At the undriven end of a robot's track, a wheel must turn freely on a fixed 17 mm axle and keep the belt level with a driving wheel of 45 T10 teeth. The belt is 95 mm wide with a central guide rib, 10 mm wide and 6 mm high, and loads the wheel with up to 800 N. On the axle sit two sealed stainless 6003 bearings (17 × 35 × 10), whose outer faces are 64 mm apart, with a tube of 22 mm diameter and 44 mm length clamped between their inner rings. Parts reach 65 °C on hot glass, the robot is carried by hand, so grams count, and 300 wheels are needed a year.

Level belt runs need the same 45 teeth as the driver, so this wheel is sawn from T10 pulley bar and milled. Dishes of 130 mm diameter on both sides, a 4 mm web and eight 19 mm holes bring it from 3.9 kg to about 0.7. A 17 mm wide ring inside the rim backs the guide groove, which at 7 mm is deeper than the rim.

The outer rings turn with the wheel, so they need a press fit that survives heat. The seats are bored 0.025 mm under 35 mm. Aluminium outgrows the bearings' hardened stainless steel by about 13 millionths per degree, and 35 × 55 × 0.000013 = 0.025 mm, so a ring of full size stays tight to 75 °C. But a 6003's outer ring may be 0.011 mm under 35 mm. Then only 0.014 mm of press is left, which is gone at 20 + 0.014 / (35 × 0.000013) = 51 °C, short of the 65 °C that the parts reach. So the press fit alone isn't enough, and both outer rings must be set in bearing retaining compound, with its activator and kept off the seals.

The seats' shoulders are 43.6 mm apart against the 44 mm tube. That 0.4 mm keeps the wheel between its bearings without squeezing the balls, provided that the bearings are set by the tube. The first is pressed in flush with the hub's end. With that end on a flat plate, the second is pressed in by both rings at once, only until it meets the tube. Pressed home on the shoulders, the outer rings would sit 0.4 mm too close for the tube, which would force the inner rings apart and squeeze the balls. Nor will it do to press both in flush: a 6003's rings may be 0.12 mm narrow, so the tube could be 2 × 0.12 = 0.24 mm short, and once the compound has set, the balls would take the clamping force. A 23 mm bore holds the tube in line while the axle goes in. The hub is 44 mm, which leaves 4.5 mm round each bearing.

The part in CadQuery (millimetres):

```python
"""Idler wheel."""

import math
import cadquery as cq

TEETH = 45
WHEEL_R = 70.7
TRACK_W = 95
TOOTH_GAP = (3.6, 2.6, 25)  # T10 pulley to DIN 7721: floor of the gap, depth, flank angle
GROOVE_W = 11
GROOVE_H = 7
DISH_D = 130
WEB_T = 4
IDLER_HUB_D = 44
HUB_L = 64
RING_D, RING_W = 120, 17  # backs the guide groove
WHEEL_HOLES, WHEEL_HOLE_D, WHEEL_HOLE_R = 8, 19, 46
BEARING_D = 35
BEARING_W = 10
TURNING_SEAT = BEARING_D - 0.025
SHOULDER_D = 22
END_PLAY = 0.4
IDLER_TUBE_L = HUB_L - 2 * BEARING_W
LEAD_IN = 0.5


def polar(length, angle, start=(0, 0)):
    return (start[0] + length * math.cos(math.radians(angle)), start[1] + length * math.sin(math.radians(angle)))


def turned(points):
    """A piece that is turned about z, from its half section (radius, height)."""
    return cq.Workplane("XZ").polyline(points).close().revolve(360, (0, 0), (0, 1))


def toothed_bar():
    """T10 pulley bar."""
    floor, depth, flank = TOOTH_GAP
    root = (WHEEL_R - depth, floor / 2)
    side = [root, polar(2 * depth, flank, root)]
    gap = (
        cq.Workplane("XY")
        .polyline(side + [(x, -y) for x, y in side[::-1]])
        .close()
        .extrude(TRACK_W / 2 + 1, both=True)
        .val()
    )
    gaps = cq.Workplane("XY").polarArray(0, 0, 360, TEETH).eachpoint(lambda loc: gap.moved(loc))
    return cq.Workplane("XY").circle(WHEEL_R).extrude(TRACK_W / 2, both=True).cut(gaps)


def wheel_blank(hub_d):
    """What drive wheel and idler share: toothed rim, guide groove, two dishes, a pierced web and the hub."""
    dish = turned([
        (0, HUB_L / 2), (hub_d / 2, HUB_L / 2), (hub_d / 2, WEB_T / 2), (RING_D / 2, WEB_T / 2),
        (RING_D / 2, RING_W / 2), (DISH_D / 2, RING_W / 2), (DISH_D / 2, TRACK_W / 2), (0, TRACK_W / 2),
    ])
    groove = (
        cq.Workplane("XY")
        .circle(WHEEL_R + 1)
        .circle(WHEEL_R - GROOVE_H)
        .extrude(GROOVE_W / 2, both=True)
    )
    holes = (
        cq.Workplane("XY")
        .polarArray(WHEEL_HOLE_R, 180 / WHEEL_HOLES, 360, WHEEL_HOLES)
        .circle(WHEEL_HOLE_D / 2)
        .extrude(WEB_T, both=True)
    )
    return toothed_bar().cut(dish).cut(dish.mirror("XY")).cut(groove).cut(holes)


IDLER_FLOOR = (IDLER_TUBE_L - END_PLAY) / 2  # the shoulders keep the wheel between its bearings, and don't load them
IDLER_BORE, IDLER_RELIEF = SHOULDER_D + 1, 30  # the bore keeps the tube in line for the axle, and the relief clears inner ring and seal
IDLER_SEAT = [(TURNING_SEAT / 2 + LEAD_IN, HUB_L / 2), (TURNING_SEAT / 2, HUB_L / 2 - LEAD_IN), (TURNING_SEAT / 2, IDLER_FLOOR), (IDLER_RELIEF / 2, IDLER_FLOOR),
              (IDLER_RELIEF / 2, IDLER_FLOOR - 1), (IDLER_BORE / 2, IDLER_FLOOR - 1)]


def make_idler_wheel():
    seats = turned([(0, HUB_L / 2), *IDLER_SEAT, *[(r, -z) for r, z in IDLER_SEAT[::-1]], (0, -HUB_L / 2)])
    return wheel_blank(IDLER_HUB_D).cut(seats)


result = make_idler_wheel()
```
